Each forked joint of a toy robot is fixed by one pivot screw, and this trim piece dresses the place where it shows. The cheek has an oval recess of 17.1 x 9.6 mm, 1.2 mm deep, whose centre lies 3.75 mm from the screw's axis. Round the axis a bore of 7.7 mm goes on to 2.2 mm below the cheek's face. The screw's head stands on that floor, 5 mm across and 2.1 mm high, and a repairer must be able to take the screw out with the trim in place. It carries no load except fingers and knocks, indoors. 240,000 are needed a year.

This is a cosmetic piece with an open screw, so I mould it in dark ABS and leave it unpainted. An oval plate of 17 x 9.5 x 1.2 mm fills the recess flush, with 0.05 mm of play all round.

A ring goes down from it into the bore, 7.6 mm outside and 5.6 mm inside. It centres the plate on the screw and hides the raw bore, and the 5 mm head can still pass out through it. Its wall is 1 mm, close to the plate's thickness, so it moulds evenly. The mouth widens to 7 mm over the top 0.6 mm to guide a screwdriver, and the lower edge is chamfered to find the bore. Glue holds it, since nothing behind it needs the plate removed.

CAD program (CadQuery, mm):

```python
"""Pivot insert. The screw's axis is z; the cheek's face lies at z = 19.7, and the floor under the screw's head at z = 17.5."""

import cadquery as cq

PIVOT_SEAT = 17.5
PIVOT_HEAD_ROOM = 5.6
CUP_D = 7.6
CHEEK_INSIDE = 15.2
CHEEK_T = 4.5
OVAL_D, OVAL_LENGTH, OVAL_T = 9.5, 17, 1.2


def turned(profile):
    """Revolves corners (radius, z) about the z axis."""
    return cq.Workplane("XZ").polyline(profile).close().revolve(360, (0, 0), (0, 1))


def pivot_cup(rim):
    """The cup round the pivot screw's head, still without its bore."""
    return turned([(0, PIVOT_SEAT), (CUP_D / 2 - 0.2, PIVOT_SEAT), (CUP_D / 2, PIVOT_SEAT + 0.3), (CUP_D / 2, rim), (0, rim)])


face = CHEEK_INSIDE + CHEEK_T
oval = (
    cq.Workplane("XY", origin=(0, 0, face - OVAL_T))
    .center((OVAL_LENGTH - OVAL_D) / 2, 0)
    .slot2D(OVAL_LENGTH, OVAL_D)
    .extrude(OVAL_T)
)
# the bore for the screw's head, with its countersunk mouth
bore = turned([(0, PIVOT_SEAT), (PIVOT_HEAD_ROOM / 2, PIVOT_SEAT), (PIVOT_HEAD_ROOM / 2, face - 0.6), (CUP_D / 2 - 0.3, face), (0, face)])

result = oval.union(pivot_cup(face)).cut(bore)
```
